An oil housing stands in an opening in the top of a grapple's frame with 3 mm of room all round, and grit must not pass through that gap into the gear room. The housing is 160 mm across with two flats 140 apart and rises 7 mm above the frame's flat top; the opening is 166 across with flats 146 apart. Both turn together, but the housing can shift sideways by the full 3 mm, and turn about 5° either way before its flats meet the opening's. A hatch in the frame's top begins 113 mm from the axis. Grease and hydraulic oil lie on the surface. The yearly need is 150.

The seal has to follow a housing that shifts and turns a few degrees but does not spin against the frame, so a flat collar that grips the housing and slides on the frame is enough. A moulded bellows would need a tool for 150 pieces a year.

The hole repeats the housing's outline, 1 mm smaller across circle and flats, so the collar stretches on and stays up against its side. The outside is 190 mm. It covers the opening's edge by 12 mm, still by 9 mm with the housing pushed right over, and ends 18 mm short of the hatch.

At 4 mm it lies within the 7 mm of housing above the frame. It is laser-cut from NBR sheet, which stands oil and grease.

CAD program (CadQuery, mm):

```python
"""Dust collar."""

import cadquery as cq

SQUEEZE = 1  # the hole is drawn unstretched, so much smaller than the housing across circle and flats
SWIVEL_D = 160
SWIVEL_FLAT = 70
DUST_D = 190
DUST_T = 4


def swivel_outline(grow=0.0):
    """The housing's section; the frame drives it by its two flats."""
    return (
        cq.Sketch()
        .circle(SWIVEL_D / 2 + grow)
        .rect(2 * SWIVEL_D, 2 * (SWIVEL_FLAT + grow), mode="i")
    )


hole = cq.Workplane("XY").placeSketch(swivel_outline(-SQUEEZE / 2)).extrude(DUST_T)
collar = cq.Workplane("XY").circle(DUST_D / 2).extrude(DUST_T).cut(hole)

result = collar
```
